A speed controller in a drone must hang low enough for its heat sink to reach through the belly into the airstream. This part holds it there.

- Above: a 2 mm plywood deck with two 3.4 mm holes 22 mm apart, fore and aft. M3 x 6 screws come from above.
- Below: the controller, 17 mm wide, 36 long and 6 thick. Its back must lie 38.5 mm under the deck, with its length fore and aft.
- A cable tie, 2.5 x 1 mm, holds the controller and its sink; there are no screw holes in it.
- Hanging mass is about 19 g, at up to 3 g.
- A capacitor stands on the controller's back, 13 mm ahead of its middle, and is 10 mm across.
- 40 a year.

At 3 g the load is only about 0.6 N, so the stand needs stiffness rather than strength. An I-shaped column does that with little material: a 1.2 mm web and two 1.2 mm flanges, 17 mm wide. It is 14 mm long fore and aft, so it ends 7 mm ahead of the middle, and the capacitor's can begins at 8 mm.

The head is a 17 x 30 mm plate with two bosses for M3 inserts, 22 mm apart. At the foot, two lips 2.5 mm deep and 17.3 mm apart stop the controller from moving sideways. The tie passes through a slot in the web and down notches in both sides, which keep it from slipping along.

I print it in PA12 on its side, so that the layers run along the column and aren't pulled apart by the load.

CAD program (build123d, mm):

```python
"""Controller stand. An I-column whose head lies under the deck, on z = 0. The pusher's controller is tied to its foot, between two lips."""

from build123d import *

CUT = Mode.SUBTRACT
LEFT, RIGHT = SIDES = (1, -1)
DOWN = (0, 0, -1)
WEB = 1.2
PLAY = 0.3
LEAD_IN = 0.5
INSERT_HOLE_L = 5.5
M3_INSERT_D = 4
DECK_Z = 27
PUSHER_ESC_Z = -11.5
PUSHER_ESC = (17, 36, 6)
TIE = (2.5, 1)
STAND_L, STAND_T, STAND_PITCH, STAND_LIP = 14, 2, 22, 2.5  # length of its column, thickness of head and foot, spacing of its screws


def block(x0, x1, y0, y1, z0, z1, plane=Plane.XY):
    corner = (min(x0, x1), min(y0, y1), min(z0, z1))
    return Solid.make_box(abs(x1 - x0), abs(y1 - y0), abs(z1 - z0), Plane(corner)).moved(plane.location)


def rod(start, way, d, length):
    return Solid.make_cylinder(d / 2, length, Plane(Vector(start), z_dir=Vector(way)))


def bore(mouth, way, d, length, lead_in=LEAD_IN):
    """A hole with a lead-in chamfer at its mouth."""
    plane = Plane(Vector(mouth), z_dir=Vector(way))
    return rod(mouth, way, d, length).fuse(Solid.make_cone(d / 2 + lead_in, d / 2, lead_in, plane))


def insert_hole(mouth, way, d=M3_INSERT_D):
    return bore(mouth, way, d, INSERT_HOLE_L, 0.3)


def both_sides(shape):
    return [shape, shape.mirror(Plane.YZ)]


width, foot, tie_way = PUSHER_ESC[0], PUSHER_ESC_Z - DECK_Z, TIE[0] + 1
seats = [(0, s * STAND_PITCH / 2, 0) for s in SIDES]
with BuildPart() as stand:
    with BuildSketch():
        RectangleRounded(width, STAND_PITCH + 8, 4)
    extrude(amount=-STAND_T)
    with BuildSketch():
        Rectangle(WEB, STAND_L)
        with GridLocations(0, STAND_L - WEB, 1, 2):
            Rectangle(width, WEB)
    extrude(amount=foot)
    add([rod(seat, DOWN, 8.4, INSERT_HOLE_L + 1) for seat in seats])
    half = (width + PLAY) / 2
    add(block(-half - WEB, half + WEB, -STAND_L / 2, STAND_L / 2, foot - STAND_LIP, foot + STAND_T))
    add(block(-half, half, -STAND_L, STAND_L, foot - STAND_LIP, foot), mode=CUT)
    chamfer([e for e in stand.edges().group_by(Axis.Z)[0] if abs(abs(e.center().X) - half) < 0.01], 0.3)
    # the tie passes through the web, and down both sides
    add(block(-width, width, -tie_way / 2, tie_way / 2, foot + STAND_T, foot + STAND_T + 2 * TIE[1]), mode=CUT)
    add(both_sides(block(width / 2, width, -tie_way / 2, tie_way / 2, foot - STAND_LIP, foot + STAND_T)), mode=CUT)
    add([insert_hole(seat, DOWN) for seat in seats], mode=CUT)

result = stand.part
```
